Below the bumper of a warehouse robot, this part shuts the nose down to just above the floor without blocking a safety scanner. Distances run back from the nose, sideways from the centreline and up from the floor. The scanner's axis is 60 mm back and 213 mm to the left; its window is 96 mm across, from 50 to 102 mm up, and needs a free view forward and to both sides. The bumper's lower edge is at 100 mm. Two lugs have their inner faces 305.5 mm either side, between 70 and 145 mm back. The floor plate starts 80 mm back, but 150 mm back left of the 100 mm line. The vehicle crosses 12 mm high charging plates. It meets only knocks, on wet floors; 90 a year.

The scanner decides the plan. The front run lies 70 mm back, 10 mm behind the scanner's axis, so the view to the right stays open. At 110 mm left of centre the strip steps back to 135 mm, which leaves 27 mm behind the scanner's window, and runs on to the left lug.

That shape is one strip of S235 with two square bends, laser-cut and folded; it needs no tooling of its own. At 4 mm it takes knocks and still clears the floor plate by 6 mm in front and 11 mm in the bay. Its ends are welded to the lugs, and the welded nose is then painted, as bare S235 would rust on wet floors.

The lower edge is 18 mm up, 6 mm above a charging plate. The upper edge, at 110 mm, overlaps the bumper by 10 mm, so no open slot shows between them. Both lower corners are notched, 16 × 35 mm.

CAD program (build123d, mm):

```python
"""Skirt."""

from math import atan2, degrees, tan
from build123d import *

SIDES = (1, -1)
Y = Vector(0, 1, 0)
CUT = Mode.SUBTRACT
SEAM = 0.2
HALF = 320
SKIRT_Z = 18
BUMPER_Z = 100
NOSE_Y = 70
TUB_T = 5
SKIRT_T = 4
LUG_T = 8
SKIRT_NOTCH = (16, 35)
NOSE_PLAY = 1.5
BAY = (-110, 135)
INSIDE = HALF - TUB_T
NOSE_IN = INSIDE - NOSE_PLAY


def span(pair):
    return pair[1] - pair[0]


def middle(pair):
    return sum(pair) / 2


def block(x, y, z, mode=Mode.ADD):
    """In the open part: a box over three spans."""
    with Locations((middle(x), middle(y), middle(z))):
        Box(abs(span(x)), abs(span(y)), abs(span(z)), mode=mode)


def inset(corners, normal, amounts):
    """The polygon with each edge moved inward by its amount; the corners run anticlockwise about the normal."""
    ways = [(b - a).normalized() for a, b in zip(corners, [*corners[1:], corners[0]])]
    starts = [a + normal.cross(way) * amount for a, way, amount in zip(corners, ways, amounts)]
    across = [normal.cross(way) for way in ways]
    return [starts[k - 1] + ways[k - 1] * ((starts[k] - starts[k - 1]).dot(across[k]) / ways[k - 1].dot(across[k])) for k in range(len(corners))]


def folded(facets, t, r, inward, relief=0):
    """In the open part: sheet metal of thickness t with its outer skin on the facets, and the metal of the first on the side inward.
    Each facet is a flange, bent at inside radius r from the first facet that shares an edge with it; other shared edges are open corner seams.
    Each bend stops short of its flange's ends by relief."""
    facets = [[Vector(p) for p in facet] for facet in facets]
    edges = lambda facet: list(zip(facet, [*facet[1:], facet[0]]))
    normal = lambda facet: sum((a.cross(b) for a, b in edges(facet)), Vector()).normalized()
    shared = lambda one, other: [(i, j) for i, e in enumerate(edges(one)) for j, f in enumerate(edges(other)) if e[0] == f[1] and e[1] == f[0]]
    if normal(facets[0]).dot(Vector(inward)) > 0:
        facets[0].reverse()
    setbacks, bends = [[0] * len(facet) for facet in facets], []
    for k, facet in enumerate(facets[1:], 1):
        if not any(shared(earlier, facet) for earlier in facets[:k]):
            facet.reverse()
        for count, (n, i, j) in enumerate((n, *pair) for n in range(k) for pair in shared(facets[n], facet)):
            a, b = edges(facets[n])[i]
            angle = atan2(normal(facets[n]).cross(normal(facet)).dot((b - a).normalized()), normal(facets[n]).dot(normal(facet)))
            setbacks[n][i] = setbacks[k][j] = (t + SEAM if count else r + t * (angle > 0)) * tan(abs(angle) / 2)
            bends += [] if count else [(n, i, k, j, angle)]
    flats = [inset(facet, normal(facet), amounts) for facet, amounts in zip(facets, setbacks)]
    solids = [Solid.extrude(Face(Wire.make_polygon(flat)), normal(flat) * -t) for flat in flats]
    for n, i, k, j, angle in bends:
        (a, b), (d, c), out = edges(flats[n])[i], edges(flats[k])[j], normal(flats[n])
        way = (b - a).normalized()
        a, b = a + way * (max((c - a).dot(way), 0) + relief), b + way * (min((d - b).dot(way), 0) - relief)
        axis = Axis(a - out * (r + t), way) if angle > 0 else Axis(a + out * r, -way)
        solids.append(Solid.revolve(Face(Wire.make_polygon([a, b, b - out * t, a - out * t])), degrees(abs(angle)), axis))
    add(solids[0].fuse(*solids[1:], tol=1e-5))


def swept(points, along, plane=Plane.XY):
    """The facets of a bent strip: a line of points in the plane, drawn out over the span along."""
    return [[plane.from_local_coords((*p, w)) for p, w in ((a, along[0]), (b, along[0]), (b, along[1]), (a, along[1]))] for a, b in zip(points, points[1:])]


end = NOSE_IN - LUG_T
with BuildPart() as part:
    folded(swept([(end, NOSE_Y), (BAY[0], NOSE_Y), BAY, (-end, BAY[1])], (SKIRT_Z, BUMPER_Z + 10)), SKIRT_T, 4, Y)
    for side in SIDES:
        block((side * end, side * (end - SKIRT_NOTCH[0])), (0, 2 * BAY[1]), (SKIRT_Z, SKIRT_Z + SKIRT_NOTCH[1]), CUT)

result = part.part
```
